A 6 mm toothed belt must not wander off its pulley. Design the guide that stands on each side of the teeth, two to a motor, 40,000 a year.

The pulley's side faces are 6.5 mm apart; take the nearer face as datum. Outside each is a round seat 17 mm across and 1.1 mm long. The guide goes on there, and the pulley's own edge will be spread over it, which takes about 0.3 mm of that length. The tooth tips lie at 22.2 mm diameter and the belt's back runs at about 24.6. The belt leans on the guide now and then, at up to 5,000 rpm, and must not be cut or climb over. On the motor's side a fixed face begins 4.5 mm beyond the datum. The space round the pulley is clear to 30 mm diameter.

The spread edge needs 0.3 mm of the 1.1 mm seat, so the sheet is 0.8 mm thick. I stamp a ring from DC01 with a 17.1 mm bore, then flare it in a die.

It stays flat out to about 22.5 mm diameter, so the whole side of each tooth is backed. Beyond that it leans away from the belt by 15°, and a belt that wanders meets a slope and is led back. The rim is 26.6 mm across, 1 mm above the belt's back all round, so the belt cannot climb over.

Tumbling rounds the rim, since a stamped edge would fray the belt. The flare stands 1.3 mm from the datum at most, well clear of the fixed face on the motor's side. The ring has no hand, so the same piece turned round serves the other side.

CAD program (FreeCAD, mm):

```python
"""Pulley flange. Its rim flares away from the belt."""

import math
import FreeCAD as App
import Part
from FreeCAD import Vector

CHEEK_D, CHEEK_T, CHEEK_SEAT_D, CHEEK_PLAY, FLARE_D, FLARE = 26.6, 0.8, 17, 0.1, 23, 15


def tan(angle):
    return math.tan(math.radians(angle))


def flange_face(lift, start, end):
    """A face of the pulley's flange, lift over the one that lies on the teeth: flat from the radius start, then flared out to the radius end."""
    knee = FLARE_D / 2 - lift * tan(FLARE / 2)
    radius = 2 - lift
    center = Vector(knee - radius * tan(FLARE / 2), 0, 2)
    bend = [
        center + Vector(math.sin(math.radians(a)), 0, -math.cos(math.radians(a))) * radius
        for a in (0, FLARE / 2, FLARE)
    ]
    return [
        Part.LineSegment(Vector(start, 0, lift), bend[0]).toShape(),
        Part.Arc(*bend).toShape(),
        Part.LineSegment(bend[2], Vector(end, 0, lift + (end - knee) * tan(FLARE))).toShape(),
    ]


bore, rim = (CHEEK_SEAT_D + CHEEK_PLAY) / 2, CHEEK_D / 2
lower = flange_face(0, bore, rim)
upper = flange_face(CHEEK_T, bore, rim)
bore_side = Part.makeLine(upper[0].Vertexes[0].Point, lower[0].Vertexes[0].Point)
rim_side = Part.makeLine(lower[-1].Vertexes[-1].Point, upper[-1].Vertexes[-1].Point)
section = Part.Face(Part.Wire([*lower, rim_side, *upper[::-1], bore_side]))
flange = section.revolve(Vector(0, 0, 0), Vector(0, 0, 1), 360)

result = flange
Part.show(result)
```
